Front half of the housing for a small drone's camera, which the user tilts by hand from level to 60 degrees down. 100,000 a year.

Datum: the tilt axis and the middle plane. The back half meets this part on a plane through the axis.

- Camera module: barrel 6.5 mm across, with its front shoulder 11 mm ahead of the axis. A lens tip 3.4 mm across stands 1.4 mm further out. The 8.5 mm square base lies 4 to 7.5 mm ahead.
- Side cheeks: bores of 4.2 mm on the axis, ending 13.8 mm from the middle. Their friction faces are 10.92 mm from the middle.
- An O-ring, 4 mm inside with 1 mm cord, sits on each side and must be squeezed to 0.82 mm.
- Back half: holes for 1.4 x 4 screws 7.2 mm either side of the middle, heads seated 1.0 mm behind the joint.
- Room: 9.3 mm above the axis and 10.2 mm behind it; the ground is 19.5 mm below. The camera looks out through a window in the cheeks' front wall, which begins 8.7 mm ahead of the axis. The window's top edge is 8.1 mm above the axis, and its sides are 10.4 mm from the middle. It runs on through the cheeks' floor to about 7 mm behind the axis, so that the camera can tilt down.
- No stray light on the lens; light knocks.

The joint through the tilt axis lets this half drop straight out of a two-part mould, trunnions included. It is ABS with 1 mm walls, which thin to 0.7 mm at the foot of the outermost front ring.

The body is half a drum of 8.8 mm radius, which turns inside the 9.3 mm of headroom. Its ends are 10.1 mm from the middle, which leaves the 0.82 mm gap that squeezes each O-ring. Half-round 4 mm trunnions reach out to 13.4 mm, just short of the bores' ends.

A conical snout runs forward to 14.3 mm. Where it enters the cheeks' window its radius is 7.5 mm, which clears the top edge by 0.6 mm. At 60 degrees down its rim is still 3.7 mm off the ground. The front is recessed in four rings of 0.55 mm, which protects the lens and breaks up stray light round the 3.6 mm opening.

Inside, a sleeve takes the module's barrel with 0.08 mm of glue room all round, and its floor sets the shoulder at 11 mm. Two 3.2 mm bosses, tied to the end walls, take the screws in 1.1 mm pilot holes.

The model, in build123d:

```python
"""Camera front. The origin lies on the tilt axis in the middle plane. The camera tilts about x and looks along z; y is up while it looks level."""

import functools
import math
from build123d import *

THIN = 1.0  # wall
DRAFT = 1.0
PIN_DRAFT = 0.6
SMALL = dict(d=1.4, length=4, head=2.7, pilot=1.1, clear=1.6, sink=2.9, boss=3.4)  # thread-forming screws
TIP_ROOM = 0.55  # pilot hole under a screw's tip
GLUE_GAP = 0.08
BARREL_R, BARREL_HALF, SNOUT_R, BEZEL_R, BEZEL_Z = 8.8, 10.1, 8.4, 6.9, 14.3
BEZEL_RINGS, BEZEL_STEP, PUPIL_R = (5.8, 4.7, 3.6, 2.6), 0.55, 1.8
MODULE_SEAT = 11
MODULE_BARREL = 6.5
TRUNNION_D = 4
TRUNNION_END = 13.4
CAMERA_SCREW_X = 7.2
FRONT = Plane.XZ  # x and z; offsets run toward -y


def lean(height, draft=DRAFT):
    return abs(height) * math.tan(math.radians(draft))


def pair(x, *rest):
    return [(x, *rest), (-x, *rest)]


def oblong(x0, x1, y0, y1, r=0):
    return [(x0, y0, r), (x1, y0, r), (x1, y1, r), (x0, y1, r)]


def inset(points, by):
    """An outline of corners (u, v) or (u, v, radius), moved inward."""
    flat = [Vector(*p[:2]) for p in points]
    turn = math.copysign(1, sum(a.cross(b).Z for a, b in zip(flat, flat[1:] + flat[:1])))
    moved = []
    for k, p in enumerate(flat):
        a, b = (p - flat[k - 1]).normalized(), (flat[(k + 1) % len(flat)] - p).normalized()
        q = p + Vector(-a.Y - b.Y, a.X + b.X) * (turn * by / (1 + a.dot(b)))
        r = points[k][2] if len(points[k]) > 2 else 0
        moved.append((q.X, q.Y, r and max(r - by * math.copysign(1, turn * a.cross(b).Z), 0.15)))
    return moved


def outline(points, level, plane=Plane.XY):
    flat, ends = [Vector(*p[:2], level) for p in points], []
    for k, p in enumerate(flat):
        a, b = (flat[k - 1] - p).normalized(), (flat[(k + 1) % len(flat)] - p).normalized()
        r, half = points[k][2] if len(points[k]) > 2 else 0, math.acos(a.dot(b)) / 2
        ends.append((p + a * (r / math.tan(half)), r and p + (a + b).normalized() * (r / math.sin(half) - r), p + b * (r / math.tan(half))))
    edges = []
    for (start, middle, end), following in zip(ends, ends[1:] + ends[:1]):
        if isinstance(middle, Vector):
            edges.append(Edge.make_three_point_arc(*map(plane.from_local_coords, (start, middle, end))))
        edges.append(Edge.make_line(*map(plane.from_local_coords, (end, following[0]))))
    return Wire(edges)


def stack(levels, plane=Plane.XY):
    """Straight faces from outline to outline."""
    return Solid.make_loft([outline(points, level, plane) for level, points in levels], ruled=True)


def prism(points, start, end, draft=DRAFT, plane=Plane.XY):
    """The outline holds at start; with a positive draft it shrinks toward end."""
    if not draft:
        return Solid.extrude(Face(outline(points, start, plane)), plane.z_dir * (end - start))
    return stack([(start, points), (end, inset(points, lean(end - start, draft)))], plane)


def peg(at, start, end, d, draft=DRAFT, plane=Plane.XY):
    """A round boss or core pin, d across at start."""
    base = Plane(plane.from_local_coords((*at, start)), x_dir=plane.x_dir, z_dir=plane.z_dir * math.copysign(1, end - start))
    if not draft:
        return Solid.make_cylinder(d / 2, abs(end - start), base)
    return Solid.make_cone(d / 2, d / 2 - lean(end - start, draft), abs(end - start), base)


def turned(profile, at=(0, 0)):
    """A profile (radius, z), turned about an axis along z."""
    return Pos(*at) * Solid.revolve(Face(outline(profile, 0, FRONT)), 360, Axis.Z)


def slab(z0, z1):
    return Solid.make_box(400, 400, z1 - z0, Plane((-200, -200, z0)))


def pilot(at, face, seat, screw, plane=Plane.XY):
    """The blind hole that a screw forms its thread in; its head bears at seat."""
    way = math.copysign(1, face - seat)
    return peg(at, face - way * 0.1, seat + way * (screw["length"] + TIP_ROOM), screw["pilot"], 0, plane)


def barrel(way, wall):
    half = BARREL_HALF - wall
    drum_half = peg((0, 0), -half, half, 2 * (BARREL_R - wall), 0, Plane.YZ)
    return drum_half & prism(oblong(-half, half, -20, 20), -way * bool(wall), way * 20)


def trunnions(way):
    return (peg((0, 0), -TRUNNION_END, TRUNNION_END, TRUNNION_D, 0, Plane.YZ) & slab(*sorted((0, way * 5))))


@functools.cache
def camera_room(wall):
    deepest = BEZEL_Z - len(BEZEL_RINGS) * BEZEL_STEP
    snout = [(0, -1), (SNOUT_R - wall + 0.1, -1), (BEZEL_R - wall + 0.1, BEZEL_Z - wall * 1.2), (BEZEL_RINGS[-1], deepest - wall * 1.1), (0, deepest - wall * 1.1)]
    return barrel(1, wall) + turned(snout)


steps = [p for k, r in enumerate(BEZEL_RINGS) for p in ((r, BEZEL_Z - k * BEZEL_STEP), (r - 0.1, BEZEL_Z - (k + 1) * BEZEL_STEP))]
with BuildPart() as front:
    add([barrel(1, 0), trunnions(1), turned([(0, 0), (SNOUT_R, 0), (BEZEL_R, BEZEL_Z, 0.4), *steps, (0, steps[-1][1])])])
    add(camera_room(THIN), mode=Mode.SUBTRACT)
    add(peg((0, 0), MODULE_SEAT - 1.5, BEZEL_Z, MODULE_BARREL + 2, -DRAFT) & camera_room(THIN / 2))  # the module's seat
    add([peg((0, 0), 0, MODULE_SEAT, MODULE_BARREL + 2 * GLUE_GAP, 0), peg((0, 0), 0, BEZEL_Z, 2 * PUPIL_R, 0)], mode=Mode.SUBTRACT)
    for x, y in pair(CAMERA_SCREW_X, 0):
        add((peg((x, y), 0, BEZEL_Z, SMALL["boss"] - 0.2, -PIN_DRAFT) + prism(oblong(x, 1.5 * x, -1.2, 1.2), 0, BEZEL_Z, -PIN_DRAFT)) & camera_room(THIN / 2))
        add(pilot((x, y), 0, -THIN, SMALL), mode=Mode.SUBTRACT)

result = front.part
```
